A pressure sensor on a toy quadcopter's circuit board reads height, and needs shielding from light and propeller gusts while still feeling the room's pressure. Its lid measures 2.5 × 2 mm. Centred 2.16 mm above the lid is the end of a hollow post in the top cover, 3.8 mm outside and 2.5 mm inside. The piece must stay with the cover when that is lifted off, leave no glue on the sensor's port and press only lightly on the solder joints; 200,000 are needed a year.

Air has to seep through while gusts and light are held back, which is what open-cell foam does. A block 4 × 4 mm covers the whole lid with at least 0.75 mm to spare on every side, and spans the post's 3.8 mm end.

It is 3 mm thick for a gap of 2.16 mm, so the closed cover squeezes it by 0.84 mm, or 28%. That keeps it in contact through the tolerances of board and cover, and soft foam puts little load on the sensor.

The foam is cut from self-adhesive sheet on a steel-rule die. The sticky face goes to the post and the bare face to the sensor, so the port stays free of glue. Corners of 0.5 mm radius suit a bent steel rule.

CAD program (build123d, mm):

```python
"""Barometer foam."""

from build123d import *

FOAM = (4, 4, 3)
FOAM_ROUND = 0.5

with BuildPart() as foam:
    with BuildSketch():
        RectangleRounded(*FOAM[:2], FOAM_ROUND)
    extrude(amount=FOAM[2])

result = foam.part
```
